- Closes one end of a robot's elbow joint: keeps grease in and welding dust out of a taper roller bearing.
- Everything is measured from the outer face of the aluminium elbow housing.
- The housing's bore is 46.98 mm across. The bearing's outer ring ends 8.3 mm below the face.
- A slotted nut, 32 mm across, stands 1 mm above the face, and the shaft's end, 20 mm across, 3 mm above it. Both turn relative to the housing.
- The flat round the bore is 80 mm across.
- A cable bundle is clamped near by, about 10 mm off the face, and moves with the joint.
- No load except knocks from rough handling.
- Taken off only to reset the bearing. 5 to 45 °C; 1,000 a year.

With no load to carry, the cap needs a tight fit, a low profile and a skin that survives a knock. It is turned from 6061 bar in one simple shape, and painted. Aluminium expands with the housing, so the fit stays the same from 5 to 45 °C.

A spigot of 47.04 mm presses into the 46.98 mm bore with 0.06 mm and needs no screws. It is 6 mm long and stops 2.3 mm short of the bearing's outer ring, so it can't disturb the bearing's setting.

The inside is 40 mm wide, which clears the turning nut by 4 mm all round. It ends 4 mm above the face, 1 mm over the shaft, under a 2 mm end wall.

The flange is 78 mm across, to sit wholly on the flat. It stands only 6 mm high with a 3 mm rounded edge, so the cables beside it find nothing to catch on.

The cap has to come off cleanly to reset the bearing, but the flange lies flat on the housing, and the 0.5 mm chamfer under its rim is too small for a lever. So two notches are milled into the flange's underside, opposite each other, 10 mm wide, 2 mm high and 6 mm inward from the rim. A flat screwdriver, used in each by turns, lifts the cap out. They end well outside the spigot, so the press fit still seals. The cap is pressed in with its notches turned away from the cables.

The part in CadQuery (millimetres):

```python
"""Short elbow cap."""

import math
import cadquery as cq

LEAD_IN = 0.5

PRY_NOTCH = (6, 10, 2)  # inward from the rim, width, height; to lever the cap out of its press fit

cap = (
    cq.Workplane("XZ")
    .moveTo(23, -6)
    .lineTo(23.52, -5.5)
    .lineTo(23.52, 0)
    .lineTo(38.5, 0)
    .lineTo(39, 0.5)
    .lineTo(39, 3)
    .threePointArc((36 + 3 * math.sqrt(0.5), 3 + 3 * math.sqrt(0.5)), (36, 6))
    .lineTo(0, 6)
    .lineTo(0, 4)
    .lineTo(20, 4)
    .lineTo(20, -6 + LEAD_IN)
    .lineTo(20 + LEAD_IN, -6)
    .close()
    .revolve(360, (0, 0), (0, 1))
)

notches = (
    cq.Workplane("XY")
    .pushPoints([(39, 0), (-39, 0)])  # on the lower edge of the flange's rim
    .box(2 * PRY_NOTCH[0], PRY_NOTCH[1], 2 * PRY_NOTCH[2])
)

result = cap.cut(notches)
```
